Please design the cover that closes the hot side of a drying oven's cabinet at the rear. Take x from the edge of the fixed panel beside it and z from the cabinet's underside. The cabinet ends at x 566 and z 520, and the cover must stay inside that outline.

It lies on 20 mm wide flanges along the top, the bottom and the far side; there is none along x 0. M4 threads wait in the flanges at x 20, 274 and 528, at both z 12 and z 508, and at x 554 at z 150 and 370. There are 220 V heaters behind the cover, so it must be earthed to the cabinet, which is earthed itself; toothed washers of 8 mm are supplied for the two screws at x 554. A mineral wool board of 542 × 478 × 47 mm, 560 g, is glued to the inside and presses lightly on other insulation. Indoor use, warm but below 70 °C, and service staff take it off now and then. 800 a year.

Nothing here loads the cover beyond 560 g of wool and a light push, so a flat sheet will do. I use 1 mm DC01, laser cut and powder coated. It weighs 0.5625 × 0.514 × 7.85 = 2.3 kg, easy to lift off.

The sheet is 562.5 × 514 mm. It starts 0.5 mm from the neighbouring panel and stops 3 mm inside the cabinet's other three edges, so small errors in the folded cabinet never leave it overhanging. Corners have a 3 mm radius.

Eight 4.5 mm holes match the M4 threads and leave 0.25 mm all round. The powder coat insulates, so the toothed washers go under the heads of the two screws at x 554, where they bite through it and earth the cover. They must go back whenever the cover has been off. The flanges keep three edges flat. The fourth has no support between its top and bottom screws; there the glued board steadies the sheet, and I accept that instead of adding a fold.

CAD program (CadQuery, mm):

```python
"""Back cover. The brief's x 0 lies at x 140 here, and its z 0 at z 32."""

import cadquery as cq

CLEAR = {3: 3.4, 4: 4.5, 5: 5.5, 6: 6.6}
WIDTH, DEPTH, HEIGHT, FOOT_H = 706, 449, 552, 32
MID_Z = (FOOT_H + HEIGHT) / 2
SHEET_T = 1
PARTITION_X = 140
COVER_INSET = 3
COVER_SCREW_INSET = 12
COVER_CORNER = 3
COVER_ROWS, COVER_SIDE_ROWS = (FOOT_H + COVER_SCREW_INSET, HEIGHT - COVER_SCREW_INSET), (MID_Z - 110, MID_Z + 110)
BACK_COVER_SCREWS = [(x, z) for x in (160, 414, 668) for z in COVER_ROWS] + [(WIDTH - COVER_SCREW_INSET, z) for z in COVER_SIDE_ROWS]


def across(y):
    """The upright plane at y, sketched in x and z; it extrudes toward the front."""
    return cq.Workplane("XZ", origin=(0, y, 0))


left, right = PARTITION_X + 0.5, WIDTH - COVER_INSET
cover = (
    across(DEPTH + SHEET_T)
    .center((left + right) / 2, MID_Z)
    .rect(right - left, HEIGHT - FOOT_H - 2 * COVER_INSET)
    .extrude(SHEET_T)
    .edges("|Y")
    .fillet(COVER_CORNER)
)
screw_holes = across(DEPTH + SHEET_T).pushPoints(BACK_COVER_SCREWS).circle(CLEAR[4] / 2).extrude(SHEET_T)

result = cover.cut(screw_holes)
```
